Design the plate that joins four copper bars at one end of a rotor pole, so that damping currents can pass from bar to bar. The rotor turns at 1,500 rpm.

All sizes are from the rotor's axis and the pole's middle plane:
- The plate lies on the end of the pole shoe. The shoe is 230 mm wide, flat underneath at 165 mm and round outside at a radius of 208 mm.
- The bars are 10 mm thick, at a radius of 196 mm, 7° and 21° to each side. They alone carry the plate.
- Two steel rods of 20 mm come out of the shoe 45 mm to each side, at a height of 175 mm. The plate mustn't touch them.
- A coil fills the space below 165 mm. The stator begins at a radius of 210 mm.
- 3,200 a year.

The plate should conduct at least as well as a bar, so it is copper too, and it takes the outline of the shoe it lies on. That keeps it out of both the coil and the air gap.

The rods reach down to the plate's lower edge, so round holes would break through there anyway. I cut slots 21 mm wide, open at the bottom and 0.5 mm clear of the rods. The narrowest path left above a slot is 16.8 mm. At 5 mm thickness that is 84 mm², against 79 mm² in a bar; 3 mm sheet would give only 50.

Holes of 10.1 mm let the bars through for brazing. The plate weighs about 0.28 kg and pulls outward with some 1.3 kN at speed, which is 4 MPa of shear in its four bars. One laser cut makes the whole shape.

CAD program (CadQuery, mm):

```python
"""Damper plate."""

import math
import cadquery as cq

SIDES = -1, 1
BORE_D = 420
AIR_GAP = 2
SHOE_W = 230
SHOE_ROOT = 165
DAMPER_D, DAMPER_R, DAMPER_ANGLES, DAMPER_PLATE_T = 10, 196, (-21, -7, 7, 21), 5
SUPPORT_D = 20
SUPPORT_Y = 45

shoe_r = BORE_D / 2 - AIR_GAP
shoe_edge = math.sqrt(shoe_r**2 - (SHOE_W / 2) ** 2)

damper_places = [
    (DAMPER_R * math.sin(math.radians(a)), DAMPER_R * math.cos(math.radians(a)))
    for a in DAMPER_ANGLES
]
support_places = [(s * SUPPORT_Y, SHOE_ROOT) for s in SIDES]

plate = (
    cq.Workplane("YZ")
    .moveTo(-SHOE_W / 2, SHOE_ROOT)
    .lineTo(SHOE_W / 2, SHOE_ROOT)
    .lineTo(SHOE_W / 2, shoe_edge)
    .threePointArc((0, shoe_r), (-SHOE_W / 2, shoe_edge))
    .close()
    .extrude(DAMPER_PLATE_T)
)

dampers = (
    cq.Workplane("YZ")
    .pushPoints(damper_places)
    .circle((DAMPER_D + 0.1) / 2)
    .extrude(DAMPER_PLATE_T)
)

supports = (
    cq.Workplane("YZ")
    .pushPoints(support_places)
    .slot2D(2 * SUPPORT_D + 1, SUPPORT_D + 1, 90)
    .extrude(DAMPER_PLATE_T)
)

result = plate.cut(dampers).cut(supports)
```
